This arm carries the right driven wheel and front castor of a 60 kg indoor robot and rocks between them, 4.5° wheel down to 6.5° wheel up. Positions are from the axle's centre:
- pivot sleeve, 20 mm diameter: 46 mm ahead, 2.5 below
- gearhead, inboard: 24 mm pilot on the axle, four M4 on a 70 mm circle centred 10 above
- bearing housing, outboard: same pilot, four M4 on a 38 mm circle
- castor shelf, 8 mm thick: middle 25.5 above, slotted over the arm from 66 to 96 ahead
- stop plate, 6 mm thick: middle 2 below, slotted over the arm from 32 to 44 behind
- pivot bracket's floor: 21.5 below, within 12.5 of the pivot

The tyre pushes up with at most 250 N, 71 mm outboard; the castor with 170 N, 23 mm inboard. 200 are needed a year.

Everything here bolts or welds to one upright plane, so a flat plate does the job. It is laser cut from 6 mm S235, which welds well. A laser holds only about 0.1 mm, too coarse for a pilot, so the 24 mm hole is cut 0.5 mm small and reamed to 24 H8; besides that, only the countersinks are added afterwards.

The main load is twist, because the tyre stands 71 mm outside the plate: 250 × 71 = 18 N m. At the gearhead's two front screw holes 55 mm of depth remain, which gives 3 × 17,750 / (55 × 36) = 27 MPa.

One 24 mm hole centres both gearhead and housing, so motor and axle line up without adjustment. The housing's four screws come from the motor side and are countersunk, so the gearhead lies flat over them.

The lower edge runs 19 mm below the axle at the pivot. That clears the bracket's floor by 2.5 mm, of which the rocking uses about 1. The front end is 26 mm high and the tail 20, so both slotted plates have metal above and below them to weld to.

CAD program (build123d, mm):

```python
"""Right swing arm. From the axle's centre, at mid-thickness, x runs ahead, y up and z outboard."""

import math
from build123d import *

CLEAR = {3: 3.4, 4: 4.5, 5: 5.5, 6: 6.6, 8: 9, 10: 11}  # clearance holes


def ring_of(r, count, first=0):
    return [(r * math.cos(a), r * math.sin(a)) for a in (math.radians(first + 360 * k / count) for k in range(count))]


THICK = 6
WHEEL_D = 125
AXLE_Y = -64
AXLE_Z = WHEEL_D / 2
PIVOT_Y = -110
PIVOT_Z = 60
SWING_OUTLINE = [(-96, 10), (-56, -19), (-33, -19), (-14, -25), (14, -25), (30, -21), (44, -12), (44, 8), (32, 42), (-32, 42), (-96, 36)]
MOTOR_OFFSET = 10
MOTOR_PILOT = 24
MOTOR_SCREWS = [(x, y + MOTOR_OFFSET) for x, y in ring_of(35, 4, 45)]
HOUSING_SCREWS = ring_of(19, 4)
HOUSING_COUNTERSINK = 9.2
PIVOT_D = 20
side = -1

with BuildPart() as arm:
    with BuildSketch(Plane.XY.offset(-THICK / 2)) as outline:
        Polygon(*[(side * x, y) for x, y in SWING_OUTLINE][::side], align=None)
        fillet([v for v in outline.vertices() if v.Y < SWING_OUTLINE[6][1]], 10)
        Circle(MOTOR_PILOT / 2, mode=Mode.SUBTRACT)
        with Locations((side * (PIVOT_Y - AXLE_Y), PIVOT_Z - AXLE_Z)):
            Circle(PIVOT_D / 2 + 0.1, mode=Mode.SUBTRACT)
        with Locations(MOTOR_SCREWS):
            Circle(CLEAR[4] / 2, mode=Mode.SUBTRACT)
    extrude(amount=THICK)
    with Locations(Plane.XY.offset(-THICK / 2).rotated((180, 0, 0))), Locations(HOUSING_SCREWS):
        CounterSinkHole(CLEAR[4] / 2, HOUSING_COUNTERSINK / 2, counter_sink_angle=90)

result = arm.part
```
